Where its lead leaves the case, an RC servo needs protection against pulling, sharp bends and track dust. The lead is flat, three cores of 1.5 mm side by side. It passes through a wall 1.7 mm thick, in an opening 5.8 mm wide and 3.0 mm high that is split across its height, so that the two halves close on the part at assembly. The lead is threaded through before it is soldered. Outside there is free room along the lead; inside, a circuit board begins 2.85 mm behind the wall's outer face. Expect oil and grease, and -20 to +60 °C. One is used per servo, 30,000 a year.

Since the opening closes on the part, squeezing can do the sealing. The neck is 5.8 mm wide and 3.4 high, so the 3.0 mm opening presses it by 0.4 mm. Flanges of 7.6 x 5 mm and 1 mm thick lie on both faces of the wall and stop it from being pulled through. The inner one ends 2.7 mm behind the outer face, just short of the board.

The passage is a slot 4.5 x 1.4 mm, 0.1 mm lower than the cores, so it grips the lead; the closed case adds to this grip. Outside, a boot of 6.2 x 3.8 mm runs on for 5.1 mm with a slight taper, and keeps the lead from bending sharply at the wall.

I use NBR, which withstands oil and grease. The mould parts in the plane of the lead, and a slide forms the passage.

CAD program (FreeCAD, mm):

```python
"""Grommet. Strain relief for the flat lead; its origin is on the lead's axis, in the outer face of the case."""

import math

import FreeCAD as App
import Part
from FreeCAD import Vector

EDGE_R = 0.25
DRAFT = 0.5
BAND_WALL = 1.7
CORE_D = 1.5  # 22 AWG
GROMMET_NECK_W, GROMMET_NECK_H = 5.8, 3.4
GROMMET_SLOT_H = 1.4
GROMMET_FLANGE_W, GROMMET_FLANGE_H, GROMMET_FLANGE_T = 7.6, 5, 1
GROMMET_BOOT_W, GROMMET_BOOT_H, GROMMET_BOOT_L = 6.2, 3.8, 5.1


def rounded_rectangle(w, h, r, y):
    """Wire of a w x h rectangle with corner radius r, centred on the Y axis at y."""
    x, z = w / 2, h / 2
    k = r * (1 - math.sqrt(0.5))
    return Part.Wire([
        Part.LineSegment(Vector(-x + r, y, -z), Vector(x - r, y, -z)).toShape(),
        Part.Arc(Vector(x - r, y, -z), Vector(x - k, y, -z + k), Vector(x, y, -z + r)).toShape(),
        Part.LineSegment(Vector(x, y, -z + r), Vector(x, y, z - r)).toShape(),
        Part.Arc(Vector(x, y, z - r), Vector(x - k, y, z - k), Vector(x - r, y, z)).toShape(),
        Part.LineSegment(Vector(x - r, y, z), Vector(-x + r, y, z)).toShape(),
        Part.Arc(Vector(-x + r, y, z), Vector(-x + k, y, z - k), Vector(-x, y, z - r)).toShape(),
        Part.LineSegment(Vector(-x, y, z - r), Vector(-x, y, -z + r)).toShape(),
        Part.Arc(Vector(-x, y, -z + r), Vector(-x + k, y, -z + k), Vector(-x + r, y, -z)).toShape(),
    ])


# Flanges on both sides of the case wall
flanges = [
    Part.Face(rounded_rectangle(GROMMET_FLANGE_W, GROMMET_FLANGE_H, 2 * EDGE_R, y)).extrude(
        Vector(0, GROMMET_FLANGE_T, 0)
    )
    for y in (-BAND_WALL - GROMMET_FLANGE_T, 0)
]

# Neck through the wall
neck = Part.makeBox(
    GROMMET_NECK_W, BAND_WALL, GROMMET_NECK_H,
    Vector(-GROMMET_NECK_W / 2, -BAND_WALL, -GROMMET_NECK_H / 2),
)

# Boot, tapering towards its free end
inset = GROMMET_BOOT_L * math.tan(math.radians(2 * DRAFT))
boot = Part.makeLoft([
    rounded_rectangle(GROMMET_BOOT_W, GROMMET_BOOT_H, 2 * EDGE_R, GROMMET_FLANGE_T),
    rounded_rectangle(
        GROMMET_BOOT_W - 2 * inset, GROMMET_BOOT_H - 2 * inset, 2 * EDGE_R - inset,
        GROMMET_FLANGE_T + GROMMET_BOOT_L,
    ),
], True, True)

grommet = neck.multiFuse(flanges + [boot]).removeSplitter()

# Slot for the lead
x, r, y = (3 * CORE_D - GROMMET_SLOT_H) / 2, GROMMET_SLOT_H / 2, -2 * GROMMET_BOOT_L
slot = Part.Face(Part.Wire([
    Part.LineSegment(Vector(-x, y, -r), Vector(x, y, -r)).toShape(),
    Part.Arc(Vector(x, y, -r), Vector(x + r, y, 0), Vector(x, y, r)).toShape(),
    Part.LineSegment(Vector(x, y, r), Vector(-x, y, r)).toShape(),
    Part.Arc(Vector(-x, y, r), Vector(-x - r, y, 0), Vector(-x, y, -r)).toShape(),
])).extrude(Vector(0, 4 * GROMMET_BOOT_L, 0))

result = grommet.cut(slot).removeSplitter()
Part.show(result)
```
